- Keeps neighbouring rollers apart in a crossed roller bearing, where touching rollers would rub against each other.
- Rollers: 60, each 2.5 mm in diameter and 2.4 mm long, on a 64.5 mm circle. Each axis is turned 90° to the next. One spacer goes between each two.
- The two V-grooves form a square channel, 2.5 mm across the flats.
- Rollers and spacers enter in turn through a 4 mm round hole. The closed row needs enough play for the last roller to pass the edges of both its neighbours, but not much more.
- Runs in grease at 0 to 40 °C; the bearing turns at 70 rpm on average.
- 180,000 a year.

At 180,000 a year and this size, the part has to drop from a mould finished. Acetal slides well on steel and moulds accurately.

It is a disc of 2.2 mm, which would leave 0.15 mm all round in the middle of the channel. But neighbouring axes pass closest 0.13 mm inside the rollers' circle, and the cups hold the disc there, so it clears the inner groove by about 0.04 mm. Each face has a cylindrical cup of 1.3 mm radius for a 1.25 mm roller, and the two cups are crossed at 90° like the rollers. Seated in them, the disc can't tip over.

The web between the cups sets the row's length: 0.86 + 2.5 = 3.36 mm per roller, against 3.371 mm between neighbouring axes where they pass closest. Over 60 rollers that leaves about 0.7 mm of play, and the spacers are sorted by web to hold it. The cups are only 0.3 mm deep, so the last roller needs 0.6 mm to pass two rims. The mould parts at mid-thickness, one cup in each half, with the gate on the rim, at 45° to both cups, where its stub points into a corner of the channel and touches nothing.

The part in FreeCAD (millimetres):

```python
"""Roller spacer. Keeps two crossed rollers apart; each lies in a cup, which holds the spacer upright."""

import FreeCAD as App
import Part
from FreeCAD import Vector

SPACER_D, SPACER_WEB = 2.2, 0.86  # sorted by their web to leave the row 0.7 of play
CUP_R, CUP_DEPTH = 1.3, 0.3  # seats a roller; the row's play lets the last one in over two rims

cup_z = SPACER_WEB / 2 + CUP_R
height = SPACER_WEB + 2 * CUP_DEPTH
spacer = Part.makeCylinder(SPACER_D / 2, height, Vector(0, 0, -height / 2))
upper_cup = Part.makeCylinder(CUP_R, 2 * SPACER_D, Vector(-SPACER_D, 0, cup_z), Vector(1, 0, 0))
lower_cup = Part.makeCylinder(CUP_R, 2 * SPACER_D, Vector(0, SPACER_D, -cup_z), Vector(0, -1, 0))
spacer = spacer.cut(upper_cup).cut(lower_cup).removeSplitter()

result = spacer
Part.show(result)
```
